Needed: 4,000 a year of a clamp that anchors the root of a small stainless leaf spring in an aluminium housing. Datum: the clamp's middle, on its underside.
- Spring: 14.3 mm wide, centred, welded to the underside. It starts to bend 3.1 mm from the clamp's centre line, and the weld must stay clear of that.
- Housing: under the spring there is an open window, 14.6 mm wide. Solid metal lies beyond it on both sides, level with the underside.
- Screws: two M1.6 countersunk, heads 3 mm across, 15.5 mm either side of the middle.
- Room: a round-ended pocket 5.2 mm wide and 36.2 mm long. A film cover lies 1.69 mm above the datum, and nothing may touch it.
- Load: 10 N upward on the spring, 22.3 mm from the centre line, 5,000 times.
- Damp air.

The clamp has to bridge a window and rest on metal at both ends, so it is a straight bar with a screw at each end. I cut it from 304 sheet, which welds to the stainless spring.

At 1.52 mm thick it stays 0.17 mm below the cover. That still takes a 0.9 mm deep countersink, so the screw heads finish flush, with about 0.6 mm of metal left under them.

The width is 4.8 mm, which leaves 0.2 mm a side in the pocket. Its edge ends 2.4 mm from the centre line, 0.7 mm short of the spring's bend. The bar tips about its far edge, so the screws share 10 × (22.3 + 2.4) / 2.4 = 103 N, about 51 N each.

Round ends match the pocket. The 1.8 mm holes are drilled and countersunk in a jig after cutting.

The model, in CadQuery:

```python
"""Catch bar. Carries the leaf's root, and is screwed down into the housing on both sides of the window.

The origin is level with the underside, 7.9 mm from the bar's middle toward the leaf's free end (+x).
"""

import cadquery as cq

BAR_X = -7.9
BAR_W = 4.8
BAR_T = 1.52
SCREW_Y = 15.5
SCREW_HEAD_D = 3
SCREW_RIM = 0.3
SCREW_CLEAR_D = 1.8
SCREW_SPOTS = [(BAR_X, SCREW_Y), (BAR_X, -SCREW_Y)]

bar = (
    cq.Workplane("XY")
    .pushPoints([(BAR_X, 0)])
    .slot2D(2 * SCREW_Y + BAR_W, BAR_W, 90)
    .extrude(BAR_T)
    .faces(">Z")
    .workplane(origin=(0, 0, 0))
    .pushPoints(SCREW_SPOTS)
    .cskHole(SCREW_CLEAR_D, SCREW_HEAD_D + 2 * SCREW_RIM, 90)
)

result = bar
```
